Outer housing of a vehicle stop lamp. It carries a sealed light unit on a horizontal 50.8 mm tube. Datum: centre of the unit's back; x right when facing the light, y up. The tube's axis lies at y = 0.

- Unit: 256.5 × 32.5 mm, corners 4 mm, 29 mm deep. It enters from the front and is held from behind by 3.5 × 13 mm screws at x = -108, 12 and 86, y = 0, in blind holes 11 mm deep.
- Its lead leaves at (-12, 4.5) with a 16 × 11 mm plug, on which a latch 6 mm wide stands 3 mm high. Its vent at (36, 5) must be kept from jets.
- Two M5 screws at x = ±72, y = 0 stand 8 mm out of the tube, tightened to 2 N m.
- Loads: 250 N down anywhere on top; 250 N backwards through the unit.
- Clear view 10° left, right and up, 5° down; unit 5 mm or more behind the rim.
- Room: 330 wide, 95 high, 80 mm out from the tube.
- -30 to +65 °C, sun, hosing. 20,000 a year.

The hood must be stiff, sunproof and open at the front, so I mould it in ASA as two 3 mm shells joined at the rim: an outer skin and a flared pocket. Both draft along one axis, so the mould needs no slides.

The pocket ends in a closed well with about 0.5 mm of room above and below the unit. Its back wall takes the unit's screws and shields the vent. A 20 mm hole passes the plug, and two 4 mm holes drain the well.

Nine ribs behind the wall wrap 80° of the tube and stop the hood rocking. At x = ±72, 14.5 mm bosses have 6.4 mm holes for flanged brass inserts, which keep the screws' preload off the plastic.

Nine braces under the roof carry a leaning hand to the well. They are 1.8 mm thick at most, to limit sink marks on the skin. The roof's ends overhang the mounts and are the weak spot when hot.

The part in build123d (millimetres):

```python
"""Hood: x across, y back from its nose along the mould's pull, z up from its underside.

The brief's datum, the centre of the unit's back, lies at (0, 56.5, 36.5); the brief's y is z here.
"""

from math import radians, tan
from build123d import *

WIDTH, HEIGHT, CORNER = 289, 66.5, 15  # the skin's section at the nose
DRAFT, ROOF_SLOPE, LEAN = 3, 12, 15  # ends and underside, roof, rim
SWEEP, BLUNT = 9, 7  # the ends of the rim's conic lie this far behind its middle control point; the weight of that point
BEVEL_DEPTH, BEVEL_WIDTH, RIM_ROUND = 13, 4, 1.5
BACK_EDGE = [(55, -5), (65, 35), (52.5, 54), (57, 83)]  # y, z along the ends
BACK_ROUND = 10
TAB_BACK, TAB_WIDTH, TAB_SLANT, TAB_ROUND = 66, 140, 48, 3
MOUTH_WIDTH, MOUTH_HEIGHT, MOUTH_CORNER, MOUTH_BOW = 271, 57.5, 7, 3.5  # the pocket's section at the nose
THROAT_WIDTH, THROAT_HEIGHT, THROAT_CORNER = 259, 34, 5  # its section at the lens
THROAT_Y, AXIS_HEIGHT = 34, 36.5  # the place of that section, and the middle of mouth and lens
WALL, INSIDE_ROUND = 3, 0.7
GATE_LAND, GATE_AT = (14, 3, 1), (0, 54.5, -2.9)  # a flat at the underside's back edge, on which the gate is trimmed
WELL_BACK, WELL_DRAFT = 56.5, 1  # behind the throat the pocket runs on as a closed well for the lamp unit
SCREW_HOLE, PLUG_HOLE, DRAIN, DRAINS = 4.2, 20, 4, [(-108, -13.5), (108, -13.5)]  # in the well's back wall
BAR, BAR_FACE = 50.8, 67  # the vehicle's 2 inch tube, on the lens's axis: the screws pass through it and engage 8 mm
MOUNT_PITCH, MOUNT_BOSS, MOUNT_SEAT = 144, 14.5, 20  # each boss stands in a rib of the saddle
WEBS, WEB_PITCH, WEB_DRAFT = 9, 24, 0.5  # each is a brace under the roof and a rib of the saddle; every third has a brace under the floor
BRACE = 0.6 * WALL  # at its thickest, behind the rim
ROOF_BRACE = [(20, 54), (64, 54), (63, 80), (20, 80)]  # y, z
FLOOR_BRACE = [(5, -2), (38, -2), (33, 18), (5, 18)]  # y, z
SADDLE_RIB, MOUNT_RIB, SADDLE_BACK = 2.2, 3.5, 73  # the saddle wraps 80 degrees of the bar
SADDLE = [(WELL_BACK, 17.2), (SADDLE_BACK, 17.5), (SADDLE_BACK, 55.5), (WELL_BACK, 55.8)]  # y, z
WELL_SIDE = [(49, 15), (SADDLE_BACK + 1, 15), (SADDLE_BACK + 1, 57), (64, 57), (55, 73), (49, 73)]  # y, z: what may stand out behind the ends
BOSSES = [(-108, 0), (12, 0), (86, 0)]
LEAD_AT = (-12, 4.5)
INSERT_HOLE = 6.4
INSERT_FLANGE_THICK = 1
MOUNT_FACE = BAR_FACE - INSERT_FLANGE_THICK
MOUNTS = [(side * MOUNT_PITCH / 2, 0) for side in (-1, 1)]
REACH = 200  # past every piece


def slope(angle):
    return tan(radians(angle))


def across(y):
    """The plane across the hood at y, looking towards the nose."""
    return Plane.XZ.offset(-y)


def on_axis(y):
    """The same plane, with its origin on the lens's axis."""
    return across(y).shift_origin((0, y, AXIS_HEIGHT))


def skin(inset=0):
    """The flared skin with its leaning, peaked front and its bevel, open-ended at the back."""
    with BuildPart() as body:
        for y in (-5, SADDLE_BACK + 5):
            low, high = inset - y * slope(DRAFT), HEIGHT - inset + y * slope(ROOF_SLOPE)
            with BuildSketch(across(y)), Locations((0, (low + high) / 2)):
                RectangleRounded(WIDTH - 2 * low, high - low, CORNER - inset)
        loft(ruled=True)
        with BuildSketch(Pos(Y=inset) * Rot(X=-LEAN)):
            with BuildLine():
                end = WIDTH / 2 + 10
                rim = Bezier((-end, SWEEP), (0, 0), (end, SWEEP), weights=(1, BLUNT, 1))
                Polyline(rim @ 1, (end, REACH), (-end, REACH), rim @ 0)
            make_face()
        extrude(amount=REACH, both=True, mode=Mode.INTERSECT)
        front = body.faces().sort_by(Axis.Y)[0]
        share = 1 - inset / BEVEL_DEPTH
        chamfer(front.edges(), BEVEL_WIDTH * share, BEVEL_DEPTH * share, reference=front)
    return body.part


def funnel(wall=0):
    """The pocket from its mouth through its throat to the back of the well; its floor drains forwards."""
    grow = 0.75 * wall
    with BuildPart() as body:
        with BuildSketch(Pos(0, AXIS_HEIGHT * slope(LEAN) + wall, AXIS_HEIGHT) * Rot(X=90 - LEAN)) as mouth:
            with BuildLine():
                x, z = MOUTH_WIDTH / 2 + grow, MOUTH_HEIGHT / 2 + grow
                for side in (-1, 1):
                    ThreePointArc((-x, side * z), (0, side * (z - MOUTH_BOW)), (x, side * z))
                    Line((side * x, -z), (side * x, z))
            make_face()
            fillet(mouth.vertices(), MOUTH_CORNER + grow)
        for y in (THROAT_Y + wall / 5, WELL_BACK + wall):
            with BuildSketch(on_axis(y)):
                grow = wall - (y - THROAT_Y) * slope(WELL_DRAFT)
                RectangleRounded(THROAT_WIDTH + 2 * grow, THROAT_HEIGHT + 2 * grow, THROAT_CORNER + grow)
        loft(ruled=True)
        fillet(body.faces().sort_by(Axis.Y)[-1].edges(), INSIDE_ROUND + wall / 3)
    return body.part


def hood_outside():
    """The skin with its pocket and its rounded rim."""
    body, pocket = skin(), funnel()
    with BuildPart() as hood:
        add(body)
        add(pocket, mode=Mode.SUBTRACT)
        rim = hood.faces().filter_by(GeomType.EXTRUSION)[0]
        fillet(rim.edges(), RIM_ROUND)
        with Locations(GATE_AT):
            Box(*GATE_LAND, align=(Align.CENTER, Align.CENTER, Align.MIN))
    return hood.part


def hood_outline():
    """All that lies in front of the back edge: the stepped ends, the roof's tab, and the well with its saddle."""
    with BuildPart() as body:
        with BuildSketch(Plane.YZ) as side:
            (y0, z0), (y1, z1) = BACK_EDGE[0], BACK_EDGE[-1]
            Polygon((-REACH, -REACH), (y0, -REACH), *BACK_EDGE, (y1, REACH), (-REACH, REACH), align=None)
            fillet(side.vertices().filter_by_position(Axis.Y, z0, z1, inclusive=(False, False)), BACK_ROUND)
        extrude(amount=REACH, both=True)
        with BuildSketch(Plane.XY.offset(AXIS_HEIGHT)) as tab:
            with Locations((0, TAB_BACK)):
                Trapezoid(TAB_WIDTH + TAB_BACK * slope(TAB_SLANT), TAB_BACK / 2, 90 - TAB_SLANT, align=(Align.CENTER, Align.MAX))
            fillet(tab.vertices().group_by(Axis.Y)[-1], TAB_ROUND)
        extrude(amount=REACH - AXIS_HEIGHT)
        with BuildSketch(Plane.YZ):
            Polygon(*WELL_SIDE, align=None)
        extrude(amount=THROAT_WIDTH / 2 + WALL + 1, both=True)
    return body.part


def webs(side, thick, count, pitch):
    """A row of drafted webs with this side view, of this thickness at their front, hollowed for the bar."""
    front = side[0][0]
    with BuildPart() as body:
        with BuildSketch(), Locations((0, front)), GridLocations(pitch, 0, count, 1):
            Trapezoid(thick, SADDLE_BACK + 1 - front, 90 - WEB_DRAFT, align=(Align.CENTER, Align.MIN))
        extrude(amount=REACH, both=True)
        with BuildSketch(Plane.YZ):
            Polygon(*side, align=None)
            with Locations((BAR_FACE + BAR / 2, AXIS_HEIGHT)):
                Circle(BAR / 2, mode=Mode.SUBTRACT)
        extrude(amount=REACH, both=True, mode=Mode.INTERSECT)
    return body.part


def hood_room():
    """The hollow between skin and pocket, with the webs and bosses that stand in it and the holes through the well's back."""
    body, pocket = skin(WALL), funnel(WALL)
    ribs = [webs(ROOF_BRACE, BRACE, WEBS, WEB_PITCH), webs(FLOOR_BRACE, BRACE, WEBS // 3, 3 * WEB_PITCH),
            webs(SADDLE, SADDLE_RIB, WEBS, WEB_PITCH), webs(SADDLE, MOUNT_RIB, len(MOUNTS), MOUNT_PITCH)]
    with BuildPart() as room:
        add(body)
        add(pocket, mode=Mode.SUBTRACT)
        fillet(room.faces().filter_by(GeomType.EXTRUSION)[0].edges(), INSIDE_ROUND)
        add(ribs, mode=Mode.SUBTRACT)
        with BuildSketch(on_axis(MOUNT_FACE)), Locations(*MOUNTS):
            Circle(MOUNT_BOSS / 2)
        extrude(amount=MOUNT_FACE - WELL_BACK, taper=-WELL_DRAFT, mode=Mode.SUBTRACT)
        with BuildSketch(on_axis(MOUNT_FACE)):
            for places, d in ((MOUNTS, INSERT_HOLE), (BOSSES, SCREW_HOLE), ([LEAD_AT], PLUG_HOLE), (DRAINS, DRAIN)):
                with Locations(*places):
                    Circle(d / 2)
        extrude(amount=MOUNT_FACE - WELL_BACK, taper=WEB_DRAFT)
        with BuildSketch(on_axis(MOUNT_FACE)), Locations(*MOUNTS):  # the ribs give way to the inserts' flanges and the hot tip
            Circle(MOUNT_SEAT / 2)
        extrude(amount=SADDLE_BACK - MOUNT_FACE, dir=(0, 1, 0), taper=-DRAFT)
    return room.part


outside, outline, room = hood_outside(), hood_outline(), hood_room()
with BuildPart() as hood:
    add(outside)
    add(outline, mode=Mode.INTERSECT)
    add(room, mode=Mode.SUBTRACT)

result = hood.part
```
